Close the top of a small gearcase that drives a robot's side brush, and give a crank something to lift the whole drive by. The datum is the brush axis at the case's rim. The rim follows arcs of 13.2, 17.8, 14.2 and 13.4 mm radius about (0, 0), (13.5, 4.9), (31, 0.5) and (32, 14). Two 2 mm gear pins, at the second and third of these points, stand 1.4 mm above the rim and need holding. Screws of 2.2 mm enter at (7.2, 22.2) and (38.5, −12.5). The crank's 4 mm pin lies along x from 46 to 51, at y 12.3. Its centre rises from 3.8 to 9.8 mm above the rim. Stalled at the top it pulls with 33 N. Dust and hair are about. Yearly need: 300,000.

The 33 N settles the material. I mould the lid in PA6-GF30, as one piece with its hook, so the lid's two screws are the only joint between the crank and the case.

The plate is 4 mm thick and follows the rim 0.1 mm outside its edge, with round ears for the screws. Blind holes of 1.98 mm, 1.45 mm deep, grip the gear pins, so each pin is held at both ends and shut in.

The hook rises from a short tongue at the plate's edge. Its lip is 2.8 mm thick, and its underside stands 5.8 mm above the rim, just on the crank pin at the start of the stroke. The pull acts about 4 mm from the middle of the 2.6 mm post: 33 x 4 = 132 N mm, or about 12 MPa in bending over a width of 9.8 mm. The plate has it easier: the pull lies 24 mm outside the line of the two screws, and 33 x 24 = 790 N mm over 46 mm of plate makes 6.4 MPa. Both are far below what moist filled nylon holds. The lid pries on the rim 33 mm behind that line, so the screws share 33 + 790 / 33 = 57 N, which their threads hold with ease.

It is stiffness that sets the plate's thickness. At 6,000 MPa, the modulus of moist filled nylon, the pull would bend a 2 mm plate up at the hook by at least 33 x 24³ / (3 x 6,000 x 31) = 0.8 mm. Such a lid would gape there whenever the lift stalls, and let in dust and hair. At 4 mm the plate is eight times as stiff, which brings the 0.8 mm down to 0.1 mm. Its screws are 2.2 x 9.5, and reach 5.5 mm below the rim. The hook is open below, so the drive can be lowered over the crank pin. Its flanks lean 3°, because the mould's halves shut on each other under the lip.

The model, in build123d:

```python
"""Side gearcase lid.

The origin is the robot's centre at floor level, with z up; the brief's datum lies at (-108, -111, 61.2).
"""

import math
from build123d import *

DRAFT = 1
SHUT_OFF = 3  # the lean of an opening's edges, where the halves of the mould meet on them
CLEAR_S = 2.4
BOSS_S = 5
PINION, FIRST_WHEEL, FIRST_PINION, SECOND_WHEEL, SECOND_PINION = (12, 0.5), (42, 0.5), (12, 0.6), (48, 0.6), (12, 0.8)
SIDE_WHEEL = (24, 0.8)
CASE_RIM = 13.2
CASE_TOP = 17.2  # a plate of 4 mm, so that the lid hardly gapes when the lift stalls
BRUSH_LIFT = 6
SIDE_BRUSH = (-108, -111)
SIDE_MOTOR = (-76, -97)
SIDE_CASE_Z = 48
CRANK_R = 8.25
CRANK_PIN = 4
LIFT_Z = 68
SIDE_LIFTER = (-50, -91)


def polar(r, angle, about=(0, 0)):
    return about[0] + r * math.cos(math.radians(angle)), about[1] + r * math.sin(math.radians(angle))


def bearing_of(a, b):
    return math.degrees(math.atan2(b[1] - a[1], b[0] - a[0]))


def outline(points, r=0):
    if sum(a[0] * b[1] - b[0] * a[1] for a, b in zip(points, [*points[1:], points[0]])) < 0:
        points = points[::-1]
    with BuildSketch() as sketch:
        Polygon(*points, align=None)
        if r:
            fillet(sketch.vertices(), r)
    return sketch.sketch


def rect(u0, u1, v0, v1, r=0):
    return outline([(u0, v0), (u1, v0), (u1, v1), (u0, v1)], r)


def discs(points, d):
    with BuildSketch() as sketch:
        with Locations(*[tuple(p[:2]) for p in points]):
            Circle(d / 2)
    return sketch.sketch


def disc(d, at=(0, 0)):
    return discs([at], d)


def hull(circles, by=0):
    """The band round circles (centre, radius) that are listed anticlockwise."""
    pairs = list(zip(circles, [*circles[1:], circles[0]]))
    normals = [bearing_of(a, b) - math.degrees(math.acos((ra - rb) / math.dist(a, b))) for (a, ra), (b, rb) in pairs]
    with BuildSketch() as sketch:
        with BuildLine():
            for k, ((a, ra), (b, rb)) in enumerate(pairs):
                before, now = normals[k - 1], normals[k]
                ThreePointArc(polar(ra + by, before, a), polar(ra + by, before + (now - before) % 360 / 2, a), polar(ra + by, now, a))
                Line(polar(ra + by, now, a), polar(rb + by, now, b))
        make_face()
    return sketch.sketch


PLANES = {"z": Plane.XY, "x": Plane.YZ, "y": Plane.XZ}  # sketches across x are (y, z), across y (x, z)


def prism(sketch, a, b, draft=DRAFT, axis="z"):
    """The sketch at level a, extruded to level b and narrowing toward it by the draft."""
    a, b = (-a, -b) if axis == "y" else (a, b)
    solids = []
    for face in [f for s in (sketch if isinstance(sketch, list) else [sketch]) for f in s.faces()]:
        solid = Solid.extrude(face, (0, 0, b - a))
        if draft:
            sides = [f for f in solid.faces() if abs(f.normal_at().Z) < 0.5]
            solid = solid.draft(sides, Plane((0, 0, 0), z_dir=(0, 0, b - a)), draft)
        solids.append(solid.moved(PLANES[axis].offset(a).location))
    return solids[0] if len(solids) == 1 else Compound(solids)


def turned(profile, at=(0, 0), axis="z", r=0):
    """A profile of (radius, level) revolved about an axis through that point."""
    face = outline([(p, -h if axis == "y" else h) for p, h in profile], r).face().moved(Plane.XZ.location)
    return Solid.revolve(face, 360, Axis.Z).moved(PLANES[axis].location * Location((*at, 0), 90))


def put(shapes, mode=Mode.ADD):
    add([s for shape in (shapes if isinstance(shapes, list) else [shapes]) for s in shape.solids()], mode=mode)


def cut(shapes):
    put(shapes, Mode.SUBTRACT)


def pad(sketch, a, b, draft=DRAFT, axis="z"):
    put(prism(sketch, a, b, draft, axis))


def bore(point, d, a, b, axis="z", lead=0):
    """A straight hole from its mouth at a to b, with a lead-in chamfer."""
    mouth = [(d / 2 + lead, a), (d / 2, a + math.copysign(lead, b - a))] if lead else [(d / 2, a)]
    return turned([(0, a), *mouth, (d / 2, b), (0, b)], point[:2], axis)


def holes(points, d, a, b, axis="z", lead=0):
    cut([bore(point, d, a, b, axis, lead) for point in points])


def meeting(a, ra, b, rb, side):
    """The point at ra from a and rb from b."""
    d = math.dist(a, b)
    return polar(ra, bearing_of(a, b) + side * math.degrees(math.acos((ra * ra + d * d - rb * rb) / (2 * ra * d))), a)


def centres(a, b):
    return (a[0] + b[0]) * a[1] / 2


SIDE_SECOND = polar(centres(SECOND_PINION, SIDE_WHEEL), 20, SIDE_BRUSH)
SIDE_FIRST = meeting(SIDE_MOTOR, centres(PINION, FIRST_WHEEL), SIDE_SECOND, centres(FIRST_PINION, SECOND_WHEEL), 1)
SIDE_CASE = [(SIDE_BRUSH, 13.4), (SIDE_FIRST, 14.4), (SIDE_MOTOR, 13.6), (SIDE_SECOND, 18)]
SIDE_CASE_SCREWS = [polar(18.4, 110, SIDE_SECOND), polar(15, -60, SIDE_FIRST)]
LIFT_LIP = LIFT_Z - BRUSH_LIFT / 2 + CRANK_PIN / 2
GEAR_PIN = 2
PIN_FLOOR = 2.6  # what the plate keeps over the gear pins


def gearcase_lid(shape, screws, pins, base, axis):
    pad([hull(shape, -0.1), *[disc(BOSS_S + 0.4, p) for p in screws]], base + CASE_RIM, base + CASE_TOP, 0, axis)
    holes(screws, CLEAR_S, base + CASE_RIM, base + CASE_TOP, axis)
    holes(pins, GEAR_PIN - 0.02, base + CASE_RIM, base + CASE_TOP - PIN_FLOOR + 0.05, axis, 0.2)  # the pins are shut in, and held at both ends


SIDE_HOOK = (SIDE_LIFTER[0] - 12.3, SIDE_LIFTER[1] - CRANK_R + 0.5)

top, (x, y) = SIDE_CASE_Z + CASE_TOP, SIDE_HOOK
with BuildPart() as part:
    gearcase_lid(SIDE_CASE, SIDE_CASE_SCREWS, [SIDE_FIRST, SIDE_SECOND], SIDE_CASE_Z, "z")
    pad(rect(x - 5, x - 0.1, y - 5, y + 5), SIDE_CASE_Z + CASE_RIM, top, 0)
    hook = outline([(x - 0.1, top), (x, LIFT_LIP), (x + 5, LIFT_LIP), (x + 5, LIFT_LIP + 2.8), (x - 2.6, LIFT_LIP + 2.8), (x - 2.8, top)])
    put(prism(hook, y - 6, y + 6, 0, "y") & prism(rect(x - 9, x + 9, y - 5, y + 5), top, 80, SHUT_OFF))

result = part.part
```
